This is the small moving member that carries a glass-scoring spindle up and down by 40 mm. Datum: the lower edge of the spindle housing, on the middle line.

Two miniature rail blocks lie behind it, centred at heights 93 and 145, each with four M3 threads, 4 deep, on 25 across and 20 high. They hold it 16 off the fixed plate. The spindle housing bolts to its front with four M6 screws at ±20 across, heights 12 and 38; the threads are in the housing. An air cylinder above presses down with up to 250 N. Its rod ends in an M6 thread 12 long, with the shoulder at height 175, 6 behind the front face of the slide. The spindle's axis stands 46 ahead of the rod. The wheel trails 2 off that axis, so it stands 44 to 48 ahead of the rod as it is steered. Oil mist and glass dust. One per machine, 60 a year.

Cylinder, guide and spindle all meet in this piece, and it moves with every score, so I make it a single light plate.

- It is 6061 aluminium, milled from plate in two set-ups. The rod's thread is tapped in a jig.
- The height is 175, from the housing's lower edge to the rod's shoulder, so the rod needs no bracket.
- At 12 thick, the M6 thread in the top end lies in mid-thickness with 3 of metal on each side. It is 16 deep for the 12 mm rod end.
- At 60 wide, the housing screws have 10 to the edge. Their heads stand behind the plate, 6 into the 16 mm gap.
- The block screws are sunk by 5.5. An M3 x 10 then passes through 6.5 and enters the block by 3.5 of its 4 mm.
- The push is up to 48 off the wheel: 250 N x 48 mm = 12 N m, which the two blocks take as a pair 52 apart.

CAD program (build123d, mm):

```python
"""Tool slide, lying on its back: Y is up, Z points to the front, and the origin is the middle of the lower edge on the back face.

SLIDE_ZS and Z_BLOCKS are heights above the floor.
"""

from build123d import *

UP = (0, 0, 1)
FORE = (1, 0, 0)
FAR = (0, 1, 0)


def both(half, centre=0):
    return centre - half, centre + half


def span(ends):
    return ends[1] - ends[0]


def middle(ends):
    return (ends[0] + ends[1]) / 2


def row(count, pitch, centre=0):
    return [centre + pitch * (k - (count - 1) / 2) for k in range(count)]


def grid(xs, ys, z=0):
    return [(x, y, z) for x in xs for y in ys]


def shifted(points, dx=0, dy=0, z=0):
    return [(p[0] + dx, p[1] + dy, z) for p in points]


def facing(point, way):
    """A place whose Z points that way."""
    return Plane(point, x_dir=FAR if abs(way[0]) > 0.5 else FORE, z_dir=way).location


CLEAR = {3: 3.4, 4: 4.5, 5: 5.5, 6: 6.6, 8: 9, 10: 11, 12: 13.5, 16: 17.5, 20: 21}
MINI_BLOCK = (42, 32, 16, 20, 25)
GUIDE_T = 12
SLIDE_W = 60
SLIDE_ZS = (955, 1130)
Z_BLOCKS = (1048, 1100)
SLIDE_SINK = (6.5, 5.5)
SLIDE_HOLES = [p for z in Z_BLOCKS for p in grid(row(2, MINI_BLOCK[4]), row(2, MINI_BLOCK[3], z - SLIDE_ZS[0]))]
HOUSING_SCREWS = [(y, z) for y in both(20) for z in (12, 38)]


def holes(points, d, depth, way=UP):
    """Holes from a face that looks that way."""
    with Locations(*[facing(p, way) for p in points]):
        Cylinder(d / 2, depth, align=(Align.CENTER, Align.CENTER, Align.MAX), mode=Mode.SUBTRACT)


def plate(xs, ys, thickness, corner=0, z=0):
    with BuildSketch(Plane.XY.offset(z)) as blank:
        with Locations((middle(xs), middle(ys))):
            Rectangle(span(xs), span(ys))
        if corner:
            fillet(blank.vertices(), corner)
    extrude(blank.sketch, amount=thickness)


with BuildPart() as slide:
    plate(both(SLIDE_W / 2), (0, span(SLIDE_ZS)), GUIDE_T, 3)
    with Locations(*shifted(SLIDE_HOLES, z=GUIDE_T)):
        CounterBoreHole(CLEAR[3] / 2, SLIDE_SINK[0] / 2, SLIDE_SINK[1])
    holes(shifted(HOUSING_SCREWS, z=GUIDE_T), CLEAR[6], GUIDE_T)
    holes([(0, span(SLIDE_ZS), GUIDE_T / 2)], 6, 16, FAR)

result = slide.part
```
